- 50 a year, one for each diesel generator set.
- This pulley carries the cooler's fan and turns it from the crankshaft at about 980 rpm. The crank pulley is 190 mm across and runs at 1,500 rpm.
- Datum: the front face of the fan support's boss, on the axis of a fixed spindle.
- Belt: 16 PK ribs at 3.56 mm pitch, 57 mm wide, its middle 43 mm ahead of the datum.
- Bearings: two 6208 (40 × 80 × 18 mm) side by side on the spindle, from 25 to 61 mm. The pulley holds their outer rings, and must let them be fitted from the front.
- Fan: bolts to the front with six M8 on a 104 mm circle.
- The belt's pull keeps its direction while the pulley turns.
- Nothing may touch the boss behind. The place is open to drips.

The speed sets the diameter: 190 × 1,500 / 980 = 291 mm, made 290. The rim is 70 mm wide and has sixteen grooves 3.3 mm deep.

The bearings sit centrally under the belt, so they share its pull equally. That pull travels round the outer rings, which would creep in a loose seat; the bore is therefore 0.02 mm under 80. A shoulder stops the rings at the back and a circlip groove in front. Nothing in the pulley keeps drips out of the bearings or grease in them, and a plain 6208 has no seals. Both are therefore 6208-2RS, greased for life and sealed on both sides; they have the same size, so the seat and the circlip groove suit them.

The hub is 124 mm across. Its 22 mm wall holds the six M8 threads, 20 mm deep, with 6 mm of iron left both towards the circlip groove and outside.

Between hub and rim a recess leaves a 14 mm web at the back and saves about 17 kg. It opens to the front with nearly 2° of taper, so the sand-casting pattern draws without a core there. Cast iron suits this shape at 50 a year. Rim and bearing seat are cut in one chucking, so the belt runs true, and the pulley is balanced.

The model, in build123d:

```python
"""Fan pulley. x runs forward from its back face, which stands 8 mm ahead of the brief's datum."""

import math
from collections import namedtuple
from build123d import *

SEAT_FIT = 0.02
Bearing = namedtuple("Bearing", "bore d width")
FAN_BEARING = Bearing(40, 80, 18)  # 6208-2RS, sealed against drips
Clip = namedtuple("Clip", "groove width t rim")
BORE_CLIPS = {80: Clip(83.5, 2.65, 2.5, -7), 60: Clip(63, 2.15, 2, -5.4), 52: Clip(55, 2.15, 2, -4.7), 50: Clip(53, 2.15, 2, -4.6)}  # DIN 472
PULLEY_X = (1368, 1438)
BELT_RIBS = 16
RIB_PITCH = 3.56
RIB_LAND = 0.6
GROOVE_H = 3.3
PULLEY_W = PULLEY_X[1] - PULLEY_X[0]
FAN_PULLEY_R = 145
FAN_PULLEY_HUB = 62
PX = (1, 0, 0)
PY = (0, 1, 0)
PZ = (0, 0, 1)
ACROSS = {"X": (Plane.YZ, Vector(PX)), "Y": (Plane.XZ, Vector(PY)), "Z": (Plane.XY, Vector(PZ))}
CUT = Mode.SUBTRACT


def polar(r, angle, centre=(0, 0)):
    return centre[0] + r * math.cos(math.radians(angle)), centre[1] + r * math.sin(math.radians(angle))


def circle_of(d, count, start=0, centre=(0, 0)):
    return [polar(d / 2, start + 360 * k / count, centre) for k in range(count)]


def rounded_edges(points, radii, closed):
    """Lines through the points, with an arc at each corner that has a radius."""
    corners = []
    for k, (p, r) in enumerate(zip(points, radii)):
        if not r:
            corners.append((p, None, p))
            continue
        a, b = (points[k - 1] - p).normalized(), (points[(k + 1) % len(points)] - p).normalized()
        half = math.acos(a.dot(b)) / 2
        corners.append((p + a * (r / math.tan(half)), p + (a + b).normalized() * (r / math.sin(half) - r), p + b * (r / math.tan(half))))
    edges = []
    for k, (start, middle, end) in enumerate(corners):
        if middle is not None:
            edges.append(Edge.make_three_point_arc(start, middle, end))
        after = corners[(k + 1) % len(corners)][0]
        if (closed or k + 1 < len(corners)) and (after - end).length > 1e-6:
            edges.append(Edge.make_line(end, after))
    return edges


def outline(*corners):
    """A closed outline through (u, v) or (u, v, corner radius)."""
    return Face(Wire(rounded_edges([Vector(*c[:2]) for c in corners], [c[2] if len(c) > 2 else 0 for c in corners], True)))


def disc(d, at=(0, 0), bore=0):
    plane = Plane((*at, 0))
    return Face(Wire.make_circle(d / 2, plane), [Wire.make_circle(bore / 2, plane)] if bore else [])


def discs(d, places):
    return [disc(d, at) for at in places]


def pad(axis, start, end, *faces, mode=Mode.ADD):
    """Extrudes outlines along an axis, from start to end."""
    plane, way = ACROSS[axis]
    extrude([face.moved(Location(way * start) * plane.location) for face in faces], amount=end - start, dir=way, mode=mode)


def pocket(axis, start, end, *faces):
    pad(axis, start, end, *faces, mode=CUT)


def turned(axis, *profile, at=(0, 0), mode=Mode.ADD):
    """Revolves a profile of (place along the axis, radius[, corner radius]) about a line through at."""
    plane, way = ACROSS[axis]
    origin = plane.from_local_coords(at)
    section = outline(*profile).moved(Plane(origin, x_dir=way, z_dir=way.cross(plane.x_dir)).location)
    revolve(section, Axis(origin, way), mode=mode)


def seat(axis, mouth, end, d, lead=1, at=(0, 0), through=False):
    """A bore with a lead-in at its mouth, or at both ends."""
    r, inward = d / 2, math.copysign(lead, end - mouth)
    far = [(end - inward, r), (end, r + lead)] if through else [(end, r)]
    turned(axis, (mouth, 0), (mouth, r + lead), (mouth + inward, r), *far, (end, 0), at=at, mode=CUT)


def rib_places(centre):
    return [centre + RIB_PITCH * (k - (BELT_RIBS - 1) / 2) for k in range(BELT_RIBS)]


def ribs(centre, r, depth=GROOVE_H):
    """Corners of the PK grooves, 40 degrees, in a rim of radius r."""
    top = (RIB_PITCH - RIB_LAND) / 2
    floor = top - depth * math.tan(math.radians(20))
    return [corner for x in rib_places(centre) for corner in ((x - top, r), (x - floor, r - depth), (x + floor, r - depth), (x + top, r))]


def bearing_span(bearing):
    """Where the two bearings of a pulley begin and end: side by side under the middle of the belt."""
    return PULLEY_W / 2 - bearing.width, PULLEY_W / 2 + bearing.width


def pulley_recess(r, hub):
    turned("X", (PULLEY_W + 5, r - 12), (14, r - 14, 6), (14, hub + 2, 6), (PULLEY_W + 5, hub), mode=CUT)


def idle_pulley(r, hub, bearing, grooves=()):
    """A pulley whose bearings lie between a shoulder and a circlip."""
    (first, last), clip = bearing_span(bearing), BORE_CLIPS[bearing.d]
    turned("X", (0, bearing.d / 2 - 4), (0, r - 1), (1, r), *grooves, (PULLEY_W - 1, r), (PULLEY_W, r - 1), (PULLEY_W, bearing.d / 2 - 4))
    pulley_recess(r, hub)
    seat("X", PULLEY_W, first, bearing.d - SEAT_FIT)
    pocket("X", last, last + clip.width, disc(clip.groove))


with BuildPart() as part:
    idle_pulley(FAN_PULLEY_R, FAN_PULLEY_HUB, FAN_BEARING, ribs(PULLEY_W / 2, FAN_PULLEY_R))
    pocket("X", PULLEY_W - 20, PULLEY_W, *discs(8, circle_of(104, 6, 30)))  # M8 for the cooler's fan

result = part.part
```
